A swing blade on a mower's rotor needs a pivot that lets it fold back when it hits a stone, and that never comes loose.

- The blade is 5 mm thick, weighs 0.16 kg and has a 16.5 mm hole. It hangs under a steel bar 8 mm thick with a 12.5 mm hole.
- The pivot is 140 mm from the rotor's axis, and the blade's centre of mass 168 mm. Speed: 3,300 rpm.
- The blade must stay free with the fastening fully tight.
- An M12 lock nut, 14.4 high, sits on top of the bar.
- Below the blade, the pivot may stand out by 7 mm at most, or it will hang below the deck's walls.
- Sand, stones and shock. Blades are changed with ordinary spanners.
- 1,200 a year.

At 3,300 rpm the blade pulls with 0.16 × 346² × 0.168 = 3,200 N, and stones add shocks on top. That calls for a tough steel, 42CrMo4, and for a pivot that doesn't rely on the thread.

So the blade turns on a 16 mm shoulder, 5.5 mm long. The nut pulls the shoulder's end against the bar, and the blade keeps 0.5 mm of play however tight the nut is. Pressure on the shoulder is about 40 MPa.

Above it the shank is 12 mm thick and 25 mm long, enough for bar and lock nut with 2.6 mm to spare. The thread covers the last 19 mm and so starts 2 mm inside the bar, which lets the nut clamp.

The head is 24 mm across flats and 5 mm high, within the 7 mm allowed. Turning from hexagon bar of that size saves milling the flats. The bolt is zinc plated.

CAD program (CadQuery, mm):

```python
"""Blade bolt, drawn upside down: the head is on top here, but under the blade on the mower."""

from math import sqrt
import cadquery as cq

BLADE_T = 5
BLADE_PLAY = 0.5
# head across flats and height, shoulder diameter and length, thread size, shank length
flats, head, shoulder, seat, d, shank = 24, 5, 16, BLADE_T + BLADE_PLAY, 12, 25


def make_blade_bolt():
    """The head bears at z = 0."""
    threaded = cq.Workplane("XY", origin=(0, 0, -seat)).circle(d / 2).extrude(-shank).faces("<Z").chamfer(1)
    return (
        cq.Workplane("XY")
        .polygon(6, 2 * flats / sqrt(3))
        .extrude(head)
        .union(cq.Workplane("XY").circle(shoulder / 2).extrude(-seat))
        .union(threaded)
    )


result = make_blade_bolt()
```
